We need the backbone of a manual tile cutter. Datum: middle of its length and width; heights from the floor.

- Top face at 48. A steel ridge, 6 mm wide and 20 mm high, stands along its centreline and presses down with 1,800 N anywhere, and with up to 3,330 N on thin tile.
- Nine 3 mm steel ribs, 105 mm apart from x -420 to 420, are welded across the inside, to the top and both sides. They take the ridge's load to the sides.
- Cast end supports butt against both ends, 1,252 mm apart. Their lugs stand outside the long sides, 197 mm apart, with M6 screws at x ±616, height 20.
- Twelve bed mounts, 12.5 mm across, slide through the top at x -440, -85 and 270, y ±23 and ±76.
- The fence turns 30 degrees each way on an 11.95 mm pin at (-466, 0). Its clamp bolt has a 6 mm square neck, at (-533, 10) when square. A sprung 4.5 mm ball at (-557, -50) must find square.
- The fence's angle scale, 98 mm behind the pin, is read 13 degrees off the centreline, toward +y.

Damp, dusty sites; 4,000 a year.

Between its end screws the base is a beam 1,232 mm long. With 1,800 N in the middle it sees 1,800 x 1,232/4 = 554 N·m.

I fold it from 2 mm S235 sheet, laser cut, into a channel 196 mm wide and 45 mm deep. Lips turn in 12 mm under both sides, where the pull is greatest, and raise the stiffness by about half. The stress is about 150 MPa against a yield of 235. At 3,330 N it is about 230 even with the ridge welded on, so that needs a test. The lugs leave 0.5 mm a side for paint and bends.

Most openings are cut with the outline: 13 mm holes for the mounts, a 6.8 mm arc slot whose ends stop the clamp bolt at 30 degrees, and a 2 mm slit as the scale's index. Only the fence's pivot is reamed, to 12 mm, and the ball's seat countersunk to 3.6 mm. Powder coat follows the welding, with the pivot's bore and the ball's seat masked, then greased: 0.06 mm of coat a side would take 0.12 mm from the bore, and the pin has only 0.05 mm of play.

The model, in CadQuery:

```python
"""Base."""

import math
import cadquery as cq

SHEET, BEND_R = 2, 2
BASE_L, BASE_W, BASE_TOP, BASE_BOTTOM = 1252, 196, 48, 3
BASE_LIP = 12  # folded in under both sides
BASE_SLOT_X, BASE_SLOT_Z, BASE_SLOT, BASE_SCREW_HOLE = -346, 22, (3.5, 17, 1), 7
PLATE_W = 91
PLATE_X = -85
RIDGE_W = 6
PLATE_Y = RIDGE_W / 2 + 1 + PLATE_W / 2
MOUNT_PITCH, MOUNT_ROWS = 355, 53
MOUNT_HOLE = 13
LUG_X = -10
LUG_Z = 20
FENCE_X = -466
FENCE_SWING = 30
DECK_X = -67
CLAMP_Y = 10
SWIVEL_D = 12
CLAMP_ANGLE = math.degrees(math.atan2(CLAMP_Y, DECK_X))
SWIVEL_BACK = -98
DETENT = (-91, -50)
DETENT_SEAT = 3.6
INDEX_ANGLE = 13
INDEX_L = 36


def arc_slot(plane, radius, start, sweep, width):
    """Outline of a round-ended slot along an arc about the plane's origin."""
    def polar(r, angle, along=0):
        a = math.radians(angle)
        return (r * math.cos(a) - along * math.sin(a), r * math.sin(a) + along * math.cos(a))

    inner, outer = radius - width / 2, radius + width / 2
    middle, end = start + sweep / 2, start + sweep
    return (
        plane.moveTo(*polar(inner, start))
        .threePointArc(polar(inner, middle), polar(inner, end))
        .threePointArc(polar(radius, end, width / 2), polar(outer, end))
        .threePointArc(polar(outer, middle), polar(outer, start))
        .threePointArc(polar(radius, start, -width / 2), polar(inner, start))
        .close()
    )


def grid(columns, pitch):
    return [((i - (columns - 1) / 2) * pitch, s * MOUNT_ROWS / 2) for i in range(columns) for s in (-1, 1)]


BED_MOUNTS = [(PLATE_X + x, s * PLATE_Y + y) for s in (-1, 1) for x, y in grid(3, MOUNT_PITCH)]
BASE_SCREW_X = BASE_L / 2 + LUG_X


def channel(width, bottom, lip):
    """A sheet folded down on both sides, and in again underneath."""
    height = BASE_TOP - bottom
    middle = (0, 0, (BASE_TOP + bottom) / 2)
    outside = cq.Workplane("XY").box(BASE_L, width, height).edges("|X").fillet(BEND_R + SHEET)
    inside = (
        cq.Workplane("XY")
        .box(BASE_L, width - 2 * SHEET, height - 2 * SHEET)
        .edges("|X")
        .fillet(BEND_R)
    )
    opening = cq.Workplane("XY").box(BASE_L, width - 2 * lip, BASE_TOP)
    return outside.cut(inside).translate(middle).cut(opening)


base = channel(BASE_W, BASE_BOTTOM, BASE_LIP)

# Holes for the spring mounts, and the fence's clamp slot and index slit
top = cq.Workplane("XY", origin=(0, 0, BASE_TOP))
fence = cq.Workplane("XY", origin=(FENCE_X, 0, BASE_TOP))
mounts = top.pushPoints(BED_MOUNTS).circle(MOUNT_HOLE / 2).extrude(-SHEET)
clamp_slot = arc_slot(
    fence, math.hypot(DECK_X, CLAMP_Y), CLAMP_ANGLE - FENCE_SWING - 1.2, 2 * FENCE_SWING + 2.4, 6.8
).extrude(-SHEET)
index_slit = (
    cq.Workplane("XY", origin=(FENCE_X, 0, BASE_TOP))
    .transformed(rotate=(0, 0, -INDEX_ANGLE))
    .center(SWIVEL_BACK - 3 - INDEX_L / 2, 0)
    .slot2D(INDEX_L, SHEET)
    .extrude(-SHEET)
)
base = base.cut(mounts).cut(clamp_slot).cut(index_slit)

screw_holes = (
    cq.Workplane("XZ")
    .pushPoints([(-BASE_SCREW_X, LUG_Z), (BASE_SCREW_X, LUG_Z)])
    .circle(BASE_SCREW_HOLE / 2)
    .extrude(BASE_W, both=True)
)
side_slot = (
    cq.Workplane("XZ")
    .center(BASE_SLOT_X, BASE_SLOT_Z)
    .rect(*BASE_SLOT[:2])
    .extrude(BASE_W)
    .edges("|Y")
    .fillet(BASE_SLOT[2])
)
base = base.cut(screw_holes).cut(side_slot)

# The fence's swivel hole and countersunk detent
base = (
    base.copyWorkplane(cq.Workplane("XY", origin=(FENCE_X, 0, BASE_TOP)))
    .hole(SWIVEL_D, SHEET + 5)
    .copyWorkplane(cq.Workplane("XY", origin=(FENCE_X + DETENT[0], DETENT[1], BASE_TOP)))
    .cskHole(2.5, DETENT_SEAT, 90, SHEET + 1)
)

result = base
```
